Base of a window robot; carries everything. 50,000 a year; wet, 0 to 40 °C. Datum: glass, midway between discs; x lengthwise, z off the glass; mm.

- Discs: x ±74, 114 across, tops z 16; each needs an airway to the fan.
- Lip seals: rings 97 x 103, glued under the floor on the disc axes.
- Shell: racetrack 288 x 145, joint z 37; bosses end z 47 at ±(124.5, 33), ±(113, -47), ±(27, 63).
- Gearboxes: undersides z 24.2, over 20 x 1.5 O-rings; 20.4 bosses on the disc axes; ears z 42 at ±(52.8, 25.3), ±(92.9, -27), ±(84, 61).
- Fan: central gasket 88 x 41, free face z 29.4; mounts (±39, ±24.8).
- Tank: underside z 25.5; lugs z 52 at (-2.5, -50), (103, -55.5); 12 mm filler (12, -53.5).
- Battery: 54 x 28 x 20 at (-69, 46.5).
- Board: z 50.5, at (-116, 16), (-119.5, -7.5).
- Power panel: 54 x 18 from z 29, x -10, +y wall.
- Toggle: 6 mm, (-9, 56).
- Pressure sensor: 2 x 4 tube from the suction over the -x disc, (-113, 1.5).
- Spray: 14.6 mm, +x end, z 37, 24° towards -y.
- Rope: 4 mm, +x end, 310 N outwards.

Many neighbours at many heights, 50,000 times a year, call for one moulding. ABS is tough enough for a dropped household product and doesn't mind water.

The floor is 2 mm and the side wall 2.4 mm. Pillars rise from the floor to each neighbour's height and are cored from below, so the outside doesn't sink. A lip 2 mm high centres the shell.

A raised frame in the middle forms the plenum. Its edge at z 30 squeezes the fan's gasket by 0.6 mm. A 12 x 31 mm port leads from it to each disc. Pins through the fan's mounts set how far the rubber is squeezed.

The rope's tube has a 5 mm bore and stands on a block tied to floor and end wall, which takes the pull of a loop. A knotted rope pulls near the tube's top, about 25 mm above the block: 310 N x 24.6 mm on a section of 63 mm³ is about 120 MPa, and ABS breaks at about 40. There the shell, 0.2 mm away, must back the tube, so the robot must never hang on its rope without the shell screwed on. A pocket below takes a knot, and a window lets a loop out. That window and a cooling slot in the side need one slide each. The rope's 310 N needs a proof test, looped and knotted, with the shell screwed on.

The part in build123d (millimetres):

```python
"""Chassis."""

import functools
import math
from build123d import *

def polar(r, angle):
    return r * math.cos(math.radians(angle)), r * math.sin(math.radians(angle))


WALL, THIN, RIB, DRAFT = 2, 1.6, 1.4, 1
ROOT_R = 0.5
BOSS_D, PILOT_D, CLEAR_D, PILOT_DEPTH = 6, 2.3, 3.2, 10.5  # for 2.9 thread-forming screws
SMALL_PILOT_D = 1.7
FIT = 0.1
BODY_X, BODY_R, SIDE_WALL = 71.5, 72.5, 2.4
BELLY_Z, BELLY_R, BAND_Z, SEAM_Z, TOP_Z = 21, 62, 25, 37, 66.5
FLOOR_Z = BELLY_Z + WALL
SHOULDER_R, SHOULDER_Z, LEAN = 16, 65.3, 0.8
LIP_H, LIP_T = 2, 1.1  # half lap at the seam
ROPE_X, ROPE_D, ROPE_TUBE_D = 134, 5, 8  # eye for a 4 mm safety rope
KNOT_X, KNOT_D, KNOT_TOP, ROPE_EXIT = 135, 12, 34, (9, 7.6)  # pocket for its knot, and its way out through the end wall
SLOT_X, SLOT_Z, SLOT_L, SLOT_H, SLOT_FRAME_H = -32.5, 28.8, 31, 1.2, 2.6  # cooling slot in the near band
PILLARS = [(124.5, 33), (-113, 47), (-124.5, -33), (113, -47), (27, 63), (-27, -63)]
PILLAR_Z, PILLAR_D, PILLAR_BORE, PILLAR_FLOOR = 47, 8.8, 6.2, 2.5
RECESS_R = 37.3
WELL_Z = 58.6
AXIS_X = 74
SEAL_R = 48.5
SEAL_W = 3
CASE_Z = 24.2
CASE_TOP = 44
CASE_BOSS_D = 20.4
MOUNT_EARS = [polar(33, 130), polar(33, 305), (10, 61)]
PLENUM_L, PLENUM_W, PLENUM_TOP, PORT_X, PORT_L, PORT_W = 86, 38, 30, 34.3, 12, 31
COVER_Z = 31.4
COVER_TOP = COVER_Z + WALL
FAN_SCREWS = [(x, y) for x in (-39, 39) for y in (-24.8, 24.8)]
GROMMET_BORE = 4.4
GROMMET_D = 8
GROMMET_SET = 1.3
FLANGE_TOP = COVER_TOP + THIN
SPRAY_TURN = -24


def nose(out, aside):
    """A point in plan, measured along the spray from the centre of the rope end, and to its left."""
    (x, y), (dx, dy) = polar(out, SPRAY_TURN), polar(aside, SPRAY_TURN + 90)
    return BODY_X + x + dx, y + dy


HORN_D = 14.6
TANK_Z = 25.5
TANK_TOP = 54
TANK_LUGS = [(-2.5, -50), (103, -55.5)]
FILLER = (12, -53.5)
FILLER_D = 12
BOARD_Z = 50.5
BOARD_PILLARS = [(-116, 16), (-119.5, -7.5)]
SENSOR = (-113, 1.5)
SPIGOT_D = 3
SPIGOT_BORE = 1.2
SPIGOT_L = 7
BATTERY = (-69, 46.5)
BATTERY_SIZE = (54, 28, 20)
PANEL_X, PANEL_L, PANEL_Z, PANEL_TOP, PANEL_Y, PANEL_T, PANEL_TAB = -10, 54, 29, 47, 72.2, 2.5, 2.5
GUIDE_TOP, BUTTRESS_L, BUTTRESS_X = PANEL_TOP - 1, 10, [PANEL_X + side * (PANEL_L / 2 + PANEL_TAB - 1) for side in (-1, 1)]
TOGGLE = (-9, 56)
CENTRE = [(0, 0)]
CUT = Mode.SUBTRACT
NOSE = Pos(BODY_X, 0, 0) * Rot(0, 0, SPRAY_TURN)


def outline(*points, plane=Plane.XY):
    """A closed outline through (u, v) or (u, v, corner radius)."""
    with BuildSketch(plane) as sketch:
        with BuildLine():
            Polyline([p[:2] for p in points], close=True)
        make_face()
        for u, v, radius in (p for p in points if len(p) == 3):
            fillet(sketch.vertices().sort_by_distance((u, v, 0))[0], radius)
    return sketch.sketch


def profile(*points):
    """A half section through (radius, height)."""
    return outline(*points, plane=Plane.XZ)


def circles(spots, d):
    with BuildSketch() as sketch:
        with Locations(*spots):
            Circle(d / 2)
    return sketch.sketch


def oblong(length, width, radius, at=(0, 0)):
    with BuildSketch() as sketch:
        with Locations(at):
            RectangleRounded(length, width, radius)
    return sketch.sketch


def bars(lines, width=RIB):
    """Round-ended bars, each from one point to another."""
    with BuildSketch() as sketch:
        for a, b in lines:
            with Locations(((a[0] + b[0]) / 2, (a[1] + b[1]) / 2)):
                SlotCenterToCenter(math.dist(a, b), width, rotation=math.degrees(math.atan2(b[1] - a[1], b[0] - a[0])))
    return sketch.sketch


def prism(sketch, z0, z1, draft=DRAFT, mode=Mode.ADD):
    """The sketch at z0, drawn to z1; it narrows on the way by the draft."""
    faces = [Pos(0, 0, z0) * (f if f.normal_at().Z * (z1 - z0) > 0 else -f) for f in sketch.faces()]
    extrude(faces, amount=abs(z1 - z0), taper=draft, mode=mode)


def drafted(sketch, z0, z1, angle=DRAFT):
    """A solid like prism's, for outlines of many arcs: extruded straight, then drafted."""
    with BuildPart() as body:
        prism(sketch, z0, z1, 0)
        sides = body.faces().sort_by(Axis.Z)[1:-1]
        draft(sides, Plane((0, 0, z0), z_dir=(0, 0, z1 - z0)), angle)
    return body.part


def pegs(spots, z0, z1, d, draft=DRAFT, mode=Mode.ADD):
    prism(circles(spots, d), z0, z1, draft, mode)


def holes(spots, z0, z1, d, draft=0):
    pegs(spots, z0, z1, d, draft, CUT)


def pilots(spots, z0, z1):
    holes(spots, z0, z1, PILOT_D, 0.6)


def level(shapes, z):
    return shapes.filter_by_position(Axis.Z, z - 0.001, z + 0.001)


def roots(part, z, way=1):
    """The inside corners in which walls, ribs and bosses rise from the level face at z or, with way -1, hang from it."""
    floors = [face for face in level(part.faces().filter_by(Plane.XY), z) if face.normal_at().Z * way > 0]
    walls = {edge for face in part.faces() if (face.center().Z - z) * way > 0.1 for edge in face.edges()}
    return ShapeList(edge for floor in floors for edge in floor.edges() if edge in walls)


def root_d(d, height, draft=DRAFT):
    """The size at the root of what is d across at its tip."""
    return d + 2 * height * math.tan(math.radians(draft))


def oval(section, half, mode=Mode.ADD):
    """A half section swept round a racetrack whose ends are centred at +-half."""
    face = (Pos(half, 0, 0) * Rot(0, 0, -90) * section).face()
    end, side = Solid.revolve(face, 180, Axis((half, 0, 0), (0, 0, 1))), Solid.extrude(face, (-2 * half, 0, 0))
    add(end.fuse(side, Rot(0, 0, 180) * end, Rot(0, 0, 180) * side), mode=mode)


def turned(*points, at=(0, 0), mode=Mode.ADD):
    """A half section revolved about an upright axis."""
    revolve(Pos(*at) * profile(*points), Axis((*at, 0), (0, 0, 1)), mode=mode)


def both_drives(spots):
    """Points of the gearbox, in the frame of the robot: for the disc at -x, then for the one at +x."""
    return [(side * (AXIS_X + x), side * y) for side in (-1, 1) for x, y in spots]


def panel_outline(play=0):
    """The port panel seen along y; it is widest at the seam."""
    half = PANEL_L / 2 + play
    right = [(half - 1, PANEL_Z - play), (half, SEAM_Z), (half, SEAM_Z + LIP_H), (half - 1, PANEL_TOP + play)]
    return Pos(PANEL_X, 0, 0) * profile(*right, *[(-x, z) for x, z in reversed(right)])


def panel_opening():
    with BuildPart() as opening:
        extrude(Pos(0, BODY_R - 2 * SIDE_WALL, 0) * panel_outline(0.2), amount=3 * SIDE_WALL, dir=(0, 1, 0))
    return opening.part


def spray_opening():
    """The way of the nozzle through the end wall, half in the chassis and half in the shell."""
    with BuildPart() as opening:
        with BuildSketch(Plane(NOSE * Location(Plane.YZ.offset(BODY_R - 2 * SIDE_WALL)))):
            with Locations((0, SEAM_Z + 0.2)):
                SlotOverall(HORN_D + 2.6, HORN_D + 0.4, rotation=90)
        extrude(amount=3 * SIDE_WALL)
    return opening.part


@functools.cache
def shell_body():
    with BuildPart() as body:
        oval(profile((0, SEAM_Z), (BODY_R, SEAM_Z), (BODY_R - LEAN, SHOULDER_Z, SHOULDER_R), (RECESS_R, TOP_Z), (0, TOP_Z)), BODY_X)
    return body.part


@functools.cache
def chassis_body():
    with BuildPart() as body:
        oval(profile((0, BELLY_Z), (BELLY_R, BELLY_Z), (BODY_R - 0.3, BAND_Z, 0.8), (BODY_R, SEAM_Z), (0, SEAM_Z)), BODY_X)
    return body.part


def rope_eye():
    """The safety rope's tube, which ends flush with the shell's shoulder, and the block under it, which is tied to the floor and the end wall."""
    with BuildPart() as eye:
        prism(oblong(2 * (KNOT_D + 2 * WALL), root_d(KNOT_D + 2 * WALL, 6), 6, (KNOT_X + KNOT_D / 2 + WALL, 0)), FLOOR_Z, SEAM_Z)
        pegs([(ROPE_X, 0)], SEAM_Z, TOP_Z, root_d(ROPE_TUBE_D, TOP_Z - SEAM_Z))
        fillet(roots(eye.part, SEAM_Z), WALL / 2)
        add(shell_body() + chassis_body(), mode=Mode.INTERSECT)
    return eye.part


def rope_exit():
    """The window through which the rope leaves above the pad; the wall under it stays as a guard."""
    width, height = ROPE_EXIT
    with BuildPart() as window:
        with BuildSketch(Plane.YZ.offset(BODY_X + BODY_R)):
            with Locations((0, KNOT_TOP + 0.8 - height / 2)):
                RectangleRounded(width, height, 2.5)
        extrude(amount=-2 * SIDE_WALL, taper=12)
    return window.part


def band_slot():
    """The cooling slot and its shallow frame, which one slide forms."""
    with BuildPart() as slot:
        for height, depth in ((SLOT_H, SIDE_WALL + 0.8), (SLOT_FRAME_H, 0.7)):
            with BuildSketch(Plane.XZ.offset(BODY_R)):
                with Locations((SLOT_X, SLOT_Z - height / 2)):
                    RectangleRounded(SLOT_L, height, 0.5)
            extrude(amount=-depth)
    return slot.part


inner, lip, lip_top = BODY_R - SIDE_WALL, BODY_R - LIP_T - 0.2, SEAM_Z + LIP_H
axes = both_drives(CENTRE)
(bx, by), (bl, bw, _) = BATTERY, BATTERY_SIZE
px, py, tab_y = (bl + RIB) / 2 + 0.2, (bw + RIB) / 2 + 0.2, PANEL_Y - PANEL_T - WALL - 0.2 - RIB / 2
posts = [(both_drives(MOUNT_EARS), CASE_TOP - WALL), (BOARD_PILLARS, BOARD_Z), (TANK_LUGS, TANK_TOP - WALL)]
with BuildPart() as room:
    oval(profile((0, FLOOR_Z), (BELLY_R - 0.4, FLOOR_Z, WALL), (inner - 0.2, BAND_Z + 1.3, SIDE_WALL / 2), (inner, lip_top), (inner, TOP_Z), (0, TOP_Z)), BODY_X)
    # Pillars for the screws of shell, gearboxes, board and tank
    for spots, top, d in [(PILLARS, PILLAR_Z, PILLAR_D), *[(*post, BOSS_D) for post in posts]]:
        holes(spots, BELLY_Z, top, root_d(d, top - BELLY_Z), DRAFT)
        fillet(room.edges(Select.NEW), ROOT_R)
    # The battery's pocket
    prism(bars([((bx + x, by - 8), (bx + x, by + 6)) for x in (-px, px)] + [((bx - 14, by + y), (bx + 20, by + y)) for y in (-py, py)]), FLOOR_Z - 1, FLOOR_Z + 10, 0.5, CUT)
    fillet(room.edges(Select.NEW), ROOT_R)
    # Buttresses behind the port panel's guides take the push and the leverage of the plug
    prism(bars([((x, tab_y - 0.4), (x, tab_y - BUTTRESS_L)) for x in BUTTRESS_X], THIN), FLOOR_Z - 1, GUIDE_TOP, 0.5, CUT)
    fillet(room.edges(Select.NEW), ROOT_R)
with BuildPart() as chassis:
    add(chassis_body())
    oval(profile((0, SEAM_Z), (lip, SEAM_Z), (lip - 0.05, lip_top, 0.3), (inner - 1, lip_top), (inner - 1, TANK_TOP), (0, TANK_TOP)), BODY_X)
    fillet(roots(chassis.part, SEAM_Z), ROOT_R)
    add(room.part, mode=CUT)
    # Plenum
    prism(oblong(PLENUM_L, PLENUM_W, 5), FLOOR_Z, PLENUM_TOP)
    prism(oblong(PLENUM_L - 2 * WALL, PLENUM_W - 2 * WALL, 3), PLENUM_TOP, FLOOR_Z, mode=CUT)
    # Pins for the fan's grommets, whose length sets the rubber's squeeze
    pegs(FAN_SCREWS, FLOOR_Z, COVER_Z - GROMMET_SET, GROMMET_D - 0.6)
    pegs(FAN_SCREWS, COVER_Z - GROMMET_SET, FLANGE_TOP + GROMMET_SET, GROMMET_BORE + 0.15, 0.5)
    # Seats of the gearboxes, with the O-ring's room, and beads that centre the lip seals
    bead = SEAL_R + SEAL_W + FIT
    for at in axes:
        turned((12.3, FLOOR_Z), (14.3, FLOOR_Z), (14.2, CASE_Z), (12.4, CASE_Z), at=at)
        turned((bead, BELLY_Z), (bead + 1.3, BELLY_Z), (bead + 1.1, BELLY_Z - 0.8), (bead + 0.2, BELLY_Z - 0.8), at=at)
    # Rests of the tank, and the pressure sensor's tap
    prism(bars([((x, -59), (x, -46)) for x in (32, 80)] + [(nose(44, -6), nose(44, 6))]), FLOOR_Z, TANK_Z)
    pegs([SENSOR], FLOOR_Z, FLOOR_Z + SPIGOT_L, SPIGOT_D + 0.3)
    fillet(roots(chassis.part, FLOOR_Z), ROOT_R)
    add(panel_opening(), mode=CUT)
    add(band_slot(), mode=CUT)
    add(spray_opening(), mode=CUT)
    # The rope's eye, with both mouths eased
    add(rope_eye())
    bore = ROPE_D / 2
    turned((0, KNOT_TOP - 1), (bore + 2.4, KNOT_TOP - 1), (bore + 2.4, KNOT_TOP), (bore + 0.25, KNOT_TOP, 2), (bore, WELL_Z), (bore + 0.9, TOP_Z), (0, TOP_Z), at=(ROPE_X, 0), mode=CUT)
    # A stopper knot lies in this pocket, clear of the pad; a loop goes out by the window
    half = KNOT_D / 2 + 0.2
    add(drafted(outline((KNOT_X - half, -half, 4), (KNOT_X + half, -half, 1), (KNOT_X + half, half, 1), (KNOT_X - half, half, 4)), BELLY_Z, KNOT_TOP), mode=CUT)
    add(rope_exit(), mode=CUT)
    # Pillars and pins take their screws at the top, and are cored from below
    holes(PILLARS, BELLY_Z, PILLAR_Z - PILLAR_FLOOR, root_d(PILLAR_BORE, PILLAR_Z - BELLY_Z), DRAFT)
    holes(PILLARS, PILLAR_Z, PILLAR_Z - PILLAR_FLOOR, CLEAR_D)
    for spots, top in posts:
        pilots(spots, top, top - PILOT_DEPTH)
        holes(spots, BELLY_Z, top - PILOT_DEPTH - THIN, 3.8, DRAFT)
    holes(FAN_SCREWS, FLANGE_TOP + GROMMET_SET, COVER_Z - 3.8, SMALL_PILOT_D, 0.6)
    holes(FAN_SCREWS, BELLY_Z, COVER_Z - 3.8 - THIN, 3.8, DRAFT)
    # Guides of the port panel, which back its tabs to the top and are tied to the wall
    for side in (-1, 1):
        x = PANEL_X + side * (PANEL_L / 2 + PANEL_TAB + 0.3 + RIB / 2)
        prism(bars([((x - side * 4, tab_y), (x, tab_y))]), FLOOR_Z + 1, GUIDE_TOP, 0.5)
        prism(bars([((x, tab_y + 0.2), (x, inner))]), BAND_Z, lip_top - 0.5, 0.5)
    # The plenum's port to each disc, and the holes of gearboxes, filler, toggle and tap
    for side in (-1, 1):
        prism(oblong(PORT_L, PORT_W, 2, (side * PORT_X, 0)), FLOOR_Z, BELLY_Z, mode=CUT)
    holes(axes, FLOOR_Z, BELLY_Z, CASE_BOSS_D + 0.3)
    holes([FILLER], FLOOR_Z, BELLY_Z, FILLER_D + 0.5)
    holes([TOGGLE], FLOOR_Z, BELLY_Z, 6.2)
    prism(bars([((TOGGLE[0] - 4, TOGGLE[1] + y), (TOGGLE[0] + 4, TOGGLE[1] + y)) for y in (-4.9, 4.9)]), FLOOR_Z, FLOOR_Z + 3)
    holes([SENSOR], BELLY_Z, FLOOR_Z + SPIGOT_L, SPIGOT_BORE, 0.6)

result = chassis.part
```
